- Carries control panel, temperature limiter and one end of a circuit board inside an instrument head.
- Datum: x from the middle, z from the head's underside, y rearward from the ends of the panel's bosses.
- Panel: M3 inserts at (±50, 128), (40, 30), (−13, 30).
- Limiter behind: 6 mm spindle at (−38, 48.5), 3 mm reset pin 10.5 mm to its left, M4 threads 14 mm above and below.
- Floor: top at z 4.24, M4 nuts at x ±12, y 11. Other screws' 8 mm heads stand at x ±26, y 11.
- Circuit board: M3 standoffs end at z 152.6, x ±46, y 12.
- A display plug at (37.5, 112) needs room and a way for its lead.
- Heater wires pass near (12, 72) and (−9, 66), and must keep off a fan 40 mm behind.
- Finger pushes; 2,000 a year.

One upright sheet between floor and circuit board can carry everything. It is laser cut from 1.21 mm 304 and bent twice into a C, 110 mm wide, with 18 mm flanges pointing rearward.

The top flange is screwed onto the standoffs, so the circuit board also steadies the bracket's upper end. The foot has two 4.5 mm holes. It is only 40 mm wide, and so passes between the neighbouring screw heads with 2 mm to spare on each side.

Panel and limiter screw to opposite faces through clearance holes. The spindle gets a 10 mm hole and the reset pin 4.5 mm, so neither rubs.

A 46 × 40 mm window with 5 mm corners clears the display plug and lets its lead through. Two pairs of 2 × 5 mm slots take cable ties that hold the heater's wires against the sheet, away from the fan.

The part in FreeCAD (millimetres):

```python
"""Front bracket. x and z are as in the brief, but y = 0 lies 72 behind the ends of the panel's bosses."""

import FreeCAD as App
import Part
from FreeCAD import Vector

SIDES = (1, -1)
SHEET = 1.21
PLATE = 1.9
THICK = 2.66
BOARD = 1.6
CLEAR = {3: 3.4, 3.5: 3.8, 4: 4.5, 6: 6.6}
DECK_Z = 433
FLANGE_W = 18
BRIDGE_GAP = 2.5
RISER_GAP = 4
BRIDGE_Z = DECK_Z + THICK + BRIDGE_GAP
BRIDGE_TOP = BRIDGE_Z + PLATE
POST_L, MOTOR_PLATE = 20, 4.76
RISER_H = POST_L + MOTOR_PLATE
RISER_Z = BRIDGE_TOP + RISER_GAP
RISER_FLOOR = RISER_Z + SHEET
POSTS = [(s * x, y) for x, y in ((40, 61), (26, -61)) for s in SIDES]
HEAD_Z = 467
DIAL_AT = (-38, 48.5)
RESET_PIN_X = -10.5
CHASSIS_Z = RISER_FLOOR + RISER_H - HEAD_Z
FLOOR_Z = CHASSIS_Z + SHEET
CHASSIS_X = 58
BRACKET_Y = -72
BOARD_STANDOFF, CONTROL_Z = 10, 141
CHASSIS_TOP = CONTROL_Z + BOARD + BOARD_STANDOFF + SHEET
CONTROL_POSTS = [(s * 46, y) for y in (-60, 86) for s in SIDES]
BEZEL_SCREWS, BRACKET_SCREWS = [(50, 128), (-50, 128), (40, 30), (-13, 30)], [(12, -61), (-12, -61)]
LIMITER_PITCH = 28
LIMITER_SCREWS = [(DIAL_AT[0], DIAL_AT[1] + s * LIMITER_PITCH / 2) for s in SIDES]
DISPLAY_SOCKET = (37.5, 112)
WIRE_TIES, TIE_SLOT, TIE_BRIDGE = [(12, 72), (-9, 66)], (2, 5), 4  # on the front bracket


def block(xs, ys, zs):
    """A box between the given faces."""
    size = [abs(v[1] - v[0]) for v in (xs, ys, zs)]
    return Part.makeBox(*size, Vector(min(xs), min(ys), min(zs)))


def bent(xs, ys, zs, r):
    """A box whose two front edges along x are rounded."""
    box = block(xs, ys, zs)
    edges = [e for e in box.Edges if abs(e.CenterOfMass.y - min(ys)) < 1e-3 and e.BoundBox.XLength > 1]
    return box.makeFillet(r, edges)


def window(x, z, width, height):
    """A rectangular cutter through the front sheet, centred at x and z."""
    return block((x - width / 2, x + width / 2), (BRACKET_Y, BRACKET_Y + SHEET), (z - height / 2, z + height / 2))


def pins(points, d, z0, z1):
    """Upright cylinders at points, from z0 to z1."""
    return [Part.makeCylinder(d / 2, z1 - z0, Vector(x, y, z0)) for x, y in points]


# the sheet's bends have an inside radius of SHEET
half = CHASSIS_X - 3
outer = bent((-half, half), (BRACKET_Y, BRACKET_Y + FLANGE_W), (FLOOR_Z, CHASSIS_TOP), 2 * SHEET)
inner = bent((-half - 1, half + 1), (BRACKET_Y + SHEET, 0), (FLOOR_Z + SHEET, CHASSIS_TOP - SHEET), SHEET)
bracket = outer.cut(inner)

for s in SIDES:  # the foot passes between the posts' screws
    bracket = bracket.cut(block((s * (POSTS[2][0] - 6), s * CHASSIS_X), (BRACKET_Y - 1, 0), (0, FLOOR_Z + 4)))

display = window(DISPLAY_SOCKET[0] - 16, DISPLAY_SOCKET[1] - 4, 46, 40)
corners = [e for e in display.Edges if e.BoundBox.YLength > SHEET / 2]
cutters = [display.makeFillet(5, corners)]
for x, z in WIRE_TIES:  # ties keep the heater's wires off the motor's fan
    for s in SIDES:
        cutters.append(window(x + s * (TIE_BRIDGE + TIE_SLOT[0]) / 2, z, *TIE_SLOT))
for points, d in (([DIAL_AT], 10), ([(DIAL_AT[0] + RESET_PIN_X, DIAL_AT[1])], CLEAR[4]), (LIMITER_SCREWS, CLEAR[4]), (BEZEL_SCREWS, CLEAR[3])):
    for x, z in points:
        cutters.append(Part.makeCylinder(d / 2, SHEET, Vector(x, BRACKET_Y, z), Vector(0, 1, 0)))
cutters += pins(BRACKET_SCREWS, CLEAR[4], FLOOR_Z, FLOOR_Z + SHEET)
cutters += pins(CONTROL_POSTS[:2], CLEAR[3], CHASSIS_TOP - SHEET, CHASSIS_TOP)

result = bracket.cut(cutters)
Part.show(result)
```
